An infrared receiver in a toy robot's chest must see the 38 kHz handset while the electronics behind it stay hidden. Heights here are from the waist axis, on the chest's centre line: the opening runs from 8.5 to 41.5 mm, is 24.4 mm wide at the top and 14 mm at the bottom, and narrows outwards by 3° a side through a 2 mm wall; these sizes are true in the plane 32 mm ahead of the axis. The chest's curved surface lies 35.4 mm ahead of the axis at a height of 22 mm and 26.4 mm at 42 mm; inside, a shelf begins at 43.7 mm, and the receiver's dome reaches 28 mm ahead of the axis at a height of 27.7 mm. Children will press and pick at the face, and we need 100,000 a year.

The pane must pass infrared, look dark and resist fingers. I mould it in smoked polycarbonate of a grade that lets infrared through.

It goes in from behind. A flange about 1.2 mm thick lies against the inside of the wall, so it cannot be picked out, and cement in a 0.06 mm gap takes a push inwards. The flange is 2 mm wide at the sides and bottom. At the top it stops at 42.4 mm, to stay clear of the shelf.

The pane follows the chest's curve, with 0.12 mm of gap round it. Its face lies 0.3 mm below the surface, so a small error in height looks like a joint line. Its edges have the opening's 3° lean. The back is 3.3 mm under the chest's surface, which leaves about 3 mm to the receiver. Two small dimples are decoration.

The model, in FreeCAD:

```python
"""Chest window."""

import FreeCAD as App
import Part
from FreeCAD import Vector
from math import cos, hypot, pi, radians, sin, tan

WALL = 2.0
DRAFT = 0.6
WINDOW_DRAFT = 3
RELIEF = 0.8
FRONT = -1
# z, half width, depth, exponent
CHEST = (
    (-10, 36.4, 31.4, 2.4), (-2, 38.3, 32.8, 2.4), (6, 40.5, 34.3, 2.4), (14, 42, 35.3, 2.4), (22, 42.4, 35.4, 2.4), (30, 41, 33.8, 2.4),
    (37, 37, 30.4, 2.3), (42, 31, 26.4, 2.2), (46, 24, 22, 2.1), (50.5, 14.5, 15, 2))
PANEL = ((-12.2, 41.5, 1), (12.2, 41.5, 1), (11.2, 21, 40), (7, 8.5, 2), (-7, 8.5, 2), (-11.2, 21, 40))
PANEL_FLANGE, PANEL_BACK, PANEL_LEVEL = 2, 3.3, 32
PANEL_TOP = 42.4
PANEL_DIMPLE = (4.8, 35.5)


def panel(by, y):
    """The panel's rounded outline, grown by an amount, as a face at y."""
    normals = []
    for k, (x, z, radius) in enumerate(PANEL):
        x1, z1 = PANEL[(k + 1) % len(PANEL)][:2]
        normals.append(Vector(z - z1, 0, x1 - x).normalize())
    arcs = []
    for k, (x, z, radius) in enumerate(PANEL):
        a, b = normals[k - 1], normals[k]
        centre = Vector(x, y, z) - (a + b) * (radius / (1 + a.dot(b)))
        middle = (a + b).normalize()
        arcs.append([centre + n * (radius + by) for n in (a, middle, b)])
    edges = []
    for k, arc in enumerate(arcs):
        edges.append(Part.Arc(*arc).toShape())
        edges.append(Part.makeLine(arc[2], arcs[(k + 1) % len(arcs)][0]))
    return Part.Face(Part.Wire(edges))


def skin(inset=0):
    """The front half of the chest's lofted body; inset moves its surface inward."""
    sections = []
    for k, (z, half, depth, n) in enumerate(CHEST):
        before, after = CHEST[max(k - 1, 0)], CHEST[min(k + 1, len(CHEST) - 1)]
        shift = [inset * hypot(1, (after[i] - before[i]) / (after[0] - before[0])) for i in (1, 2)]
        half, depth = half - shift[0], depth - shift[1]
        lean, points = tan(radians(DRAFT)) * depth, []
        for t in (i * pi / 12 for i in range(13)):
            full = (abs(cos(t)) ** n + abs(sin(t)) ** n) ** (-1 / n)
            u, v = cos(t) * full, round(sin(t) * full, 9)
            points.append(Vector(u * (half - lean * v), FRONT * depth * v, z))
        curve = Part.BSplineCurve()
        curve.interpolate(Points=points, Parameters=[float(i) for i in range(13)])
        sections.append(Part.Wire([curve.toShape(), Part.makeLine(points[-1], points[0])]))
    return Part.makeLoft(sections, True, False, False, 8)


def patch(by, inset, draft=DRAFT, top=None):
    """What lies under the skin within the panel's outline, grown by an amount and cut off at top.
    The profile is true at the depth level, and has draft."""
    wires = []
    for depth in (10, PANEL_LEVEL * 1.35):
        y, growth = FRONT * depth, (PANEL_LEVEL - depth) * tan(radians(draft))
        face = panel(by + growth, y)
        if top is not None:
            corners = ((-20, 0), (20, 0), (20, top + growth), (-20, top + growth), (-20, 0))
            limit = Part.Face(Part.makePolygon([Vector(x, y, z) for x, z in corners]))
            face = face.common(limit).Faces[0]
        wires.append(face.OuterWire)
    return skin(inset).common(Part.makeLoft(wires, True, True))


def sunk(x, z, d, depth=RELIEF):
    """What a round recess takes out of the skin."""
    length = 66
    cone = Part.makeCone(d / 2, d / 2 + length * tan(radians(DRAFT)), length, Vector(x, FRONT * 4, z), Vector(0, FRONT, 0))
    return cone.cut(skin(depth))


def make_chest_window():
    flange = patch(PANEL_FLANGE, WALL + 0.06, top=PANEL_TOP)
    window = patch(-0.12, 0.3, WINDOW_DRAFT)
    part = flange.fuse(window).cut(skin(PANEL_BACK))
    x, z = PANEL_DIMPLE
    for side in (1, -1):
        part = part.cut(sunk(side * x, z, 2))
    return part


result = make_chest_window()
Part.show(result)
```
